- Foot beam of a machine guard's side wall; 24 a year.
- It spans 1,380 mm between two corner posts that reach the floor. Nothing supports it in between, and its underside is 175 above the floor.
- Corner posts: 40 square, with screw passages for M8 at 20 and 60 above the beam's underside.
- Four more posts, 40 square with an M8 thread in the middle of each foot, stand on top at 120, 320, 860 and 1,060 from the front end. Their feet are 80 above the underside.
- 8 mm clear panes stand between these posts, with their lower edges held in the beam.
- The posts bring down about 1 kN in all.
- Dry factory air. The wall must come apart with hand tools.

Panes need a groove and posts need screws, and slotted aluminium profile gives both without welding. I take the 80 × 40 section with slot 8 and stand it on edge. It fills the 80 mm of height and is several times stiffer than a 40 mm bar over the 1,380 mm span.

Each end is held by two M8 screws, so both cores are tapped 20 mm deep at both ends. Two screws also stop the beam from twisting under the posts.

The four posts are screwed on from below. A 15 mm hole is drilled 72 mm up through the section at each position. The screw's head passes through it and bears on the lips of the top slot, with its thread in the post's core. That leaves the top face whole for post and pane. The rest is sawing to length and anodising.

CAD program (FreeCAD, mm):

```python
"""Side plinth, drawn on end: z runs from its front end, +x is up, and its underside is at x = -40."""

import FreeCAD as App
import Part
from FreeCAD import Vector

X, Z = Vector(1, 0, 0), Vector(0, 0, 1)
SIDES = (-1, 1)

DRILL_POINT = 0.3  # height of a 118 degree point, in diameters


def both(size):
    return (-size, size)


P, PROFILE_R, CORE_D = 40, 4, 6.8
SLOT_W, LIP, CAVITY_W, CAVITY_DEEP, SLOT_DEEP, VOID, SKIN = 8.3, 4.5, 20, 8.2, 12.2, 5.2, 2.4
ACCESS_D, CORE_TAP = 15, 20  # a button screw's head goes through the bore and bears on the far lips
FRONT_Y, BACK_Y = -610, 810  # the walls' middle planes
INNER_POST_Y, OUTER_POST_Y = 270, 470
SPAN_Y = BACK_Y - FRONT_Y - P
SIDE_POST_YS = (-OUTER_POST_Y, -INNER_POST_Y, INNER_POST_Y, OUTER_POST_Y)
TAP_D = 8  # the cores are tapped M8 at both ends

half = P  # 80 x 40, long side along x
cores = both(P / 2)


def prism(points):
    """A closed outline in XY, drawn out over the whole length."""
    corners = [Vector(x, y, 0) for x, y in points]
    return Part.Face(Part.makePolygon(corners + corners[:1])).extrude(Z * SPAN_Y)


def profile():
    bar = Part.makeBox(2 * half, P, SPAN_Y, Vector(-half, -P / 2, 0))
    bar = bar.makeFillet(PROFILE_R, [e for e in bar.Edges if abs(e.Length - SPAN_Y) < 1e-6])

    floor = CAVITY_W / 2 - (SLOT_DEEP - CAVITY_DEEP)
    flank = [(SLOT_W / 2, 0), (SLOT_W / 2, -LIP), (CAVITY_W / 2, -LIP), (CAVITY_W / 2, -CAVITY_DEEP), (floor, -SLOT_DEEP)]
    slot = prism([(-x, y) for x, y in flank] + flank[::-1])
    faces = [(x, s * P / 2, 90 - 90 * s) for x in cores for s in SIDES] + [(s * half, 0, -90 * s) for s in SIDES]
    hollows = [slot.rotated(Vector(0, 0, 0), Z, angle).translated(Vector(x, y, 0)) for x, y, angle in faces]

    for x in both(half - SKIN - VOID / 2):
        for y in both(P / 2 - SKIN - VOID / 2):
            hollows.append(Part.makeBox(VOID, VOID, SPAN_Y, Vector(x - VOID / 2, y - VOID / 2, 0)))

    for x in cores:
        hollows.append(Part.makeCylinder(CORE_D / 2, SPAN_Y, Vector(x, 0, 0)))

    # the hollow between the cores
    quarter = [(P / 2 - SLOT_DEEP + 4.4, 6), (P / 2 - CAVITY_W / 2 - SKIN, 10.6), (P / 2 - CAVITY_W / 2 - SKIN, P / 2 - SKIN)]
    right = [(x, -y) for x, y in quarter[::-1]] + quarter
    hollows.append(prism(right + [(-x, -y) for x, y in right]))

    return bar.cut(hollows)


def member_holes():
    holes = []
    depth = 2 * half - 8
    for y in SIDE_POST_YS:
        z = y - FRONT_Y - P / 2
        holes.append(Part.makeCylinder(ACCESS_D / 2, depth, Vector(-half, 0, z), X))
        holes.append(Part.makeCone(ACCESS_D / 2, 0, DRILL_POINT * ACCESS_D, Vector(depth - half, 0, z), X))
    for x in cores:
        for z in (0, SPAN_Y - CORE_TAP):
            holes.append(Part.makeCylinder(TAP_D / 2, CORE_TAP, Vector(x, 0, z)))
    return holes


result = profile().cut(member_holes()).removeSplitter()
Part.show(result)
```
